Please design the cover for a floor-sensor board that rides 40 mm above a corridor floor. It also joins the board to its two arms. Five a year.

Datum: the middle of the board's top face. The board is 194 x 28 x 1.6 mm with 10 mm corners, looks down, and has 3.2 mm holes at 48 mm left and right. Low parts stand on its top. Five floor sensors, each 5 x 9 mm, hang 8 mm below its underside, 32 mm apart along the middle line. A seven-way plug, 20 x 6 mm and 10 mm high, stands 80 mm to the right, and its wires leave upward.

Two 8 mm square arms come down over the board's holes. Their feet end 9 mm above the datum and are tapped M3. A castor sweeps past 41 mm ahead of the middle line.

Shoes and door stops hit this part. The worst push is 55 N along the direction of travel, 100 mm from the middle and 4 mm above the board.

Knocks should land on the cover and not on the board's edge, nor on the sensors, so a 10 mm skirt reaches past both. The sensors end 9.6 mm below the datum, 0.4 mm higher than the skirt. A 2 mm skirt would cover the 1.6 mm board but end 7.6 mm above the sensors' ends, and a door stop 31 to 38 mm high would pass under it and hit them.

The skirt's long walls are 3.2 mm thick. If the 55 N push lands on the lip, 10 mm down, and spreads over 20 mm of wall, it bends the root with 550 / (20 x 3.2² / 6) = 16 MPa. A cover 2 mm narrower would have 2.2 mm walls and 34 MPa, too much for printed PETG across its layers, which bears about 30 MPa. The cover is 224 x 35 mm with round ends, 13 mm high above the board, and has a 5 mm bevel along the top.

Inside, a 9 mm high room clears the parts on the board. Solid ribs 14 mm wide cross it at the arms, so that one M3 screw from below can clamp board, rib and arm without crushing anything. Each arm's foot sits in a square socket 4 mm deep with 0.3 mm play, so a push bears on the socket and not on the screw. A 22 x 9 mm window lets the plug through.

PETG takes knocks, and printing needs no tool for five covers. It prints upside down on its flat top; the bevel supports itself, and only the two sockets need support.

CAD program (build123d, mm):

```python
"""Floor bar. The white cover of the floor board, open below; the origin is on the board's top. The robot faces -y, so +x is left."""

from build123d import *

ON_BASE = (Align.CENTER, Align.CENTER, Align.MIN)
HANGING = (Align.CENTER, Align.CENTER, Align.MAX)
CLEAR = {2.2: 2.5, 2.5: 2.8, 3: 3.4, 3.5: 3.9, 4: 4.5, 6: 6.6}
FLOOR_L = 224
FLOOR_W = 35  # leaves the skirt 3.2 thick beside the board
FLOOR_H = 13
FLOOR_CHAMFER = 5
FLOOR_SKIRT, FLOOR_PLAY, FLOOR_ROOM, FLOOR_RIB = 10, 0.3, (190, 24, 9), 14  # the skirt shrouds the board's edge and the sensors, which end at -9.6
FLOOR_BOARD = (194, 28)
FLOOR_CORNER = 10
FLOOR_PLUG_X = -80
HANGER_X = 48
HANGER = 8
HANGER_SEAT = 4

with BuildPart() as bar:
    with BuildSketch(Plane.XY.offset(-FLOOR_SKIRT)):
        SlotOverall(FLOOR_L, FLOOR_W)
    extrude(amount=FLOOR_SKIRT + FLOOR_H)
    chamfer(bar.edges().group_by(Axis.Z)[-1], FLOOR_CHAMFER)
    fillet(bar.edges().group_by(Axis.Z)[0], 1)
    with BuildSketch():
        RectangleRounded(*(size + 2 * FLOOR_PLAY for size in FLOOR_BOARD), FLOOR_CORNER + FLOOR_PLAY)
    extrude(amount=-FLOOR_SKIRT, mode=Mode.SUBTRACT)
    with BuildSketch():
        SlotOverall(*FLOOR_ROOM[:2])
        with GridLocations(2 * HANGER_X, 0, 2, 1):
            Rectangle(FLOOR_RIB, FLOOR_W, mode=Mode.SUBTRACT)
    extrude(amount=FLOOR_ROOM[2], mode=Mode.SUBTRACT)
    with Locations((0, 0, FLOOR_H)), GridLocations(2 * HANGER_X, 0, 2, 1):
        Box(HANGER + FLOOR_PLAY, HANGER + FLOOR_PLAY, HANGER_SEAT, align=HANGING, mode=Mode.SUBTRACT)
        Hole(CLEAR[3] / 2)
    with Locations((FLOOR_PLUG_X, 0)):  # window for the plug
        Box(22, 9, 2 * FLOOR_H, align=ON_BASE, mode=Mode.SUBTRACT)

result = bar.part
```
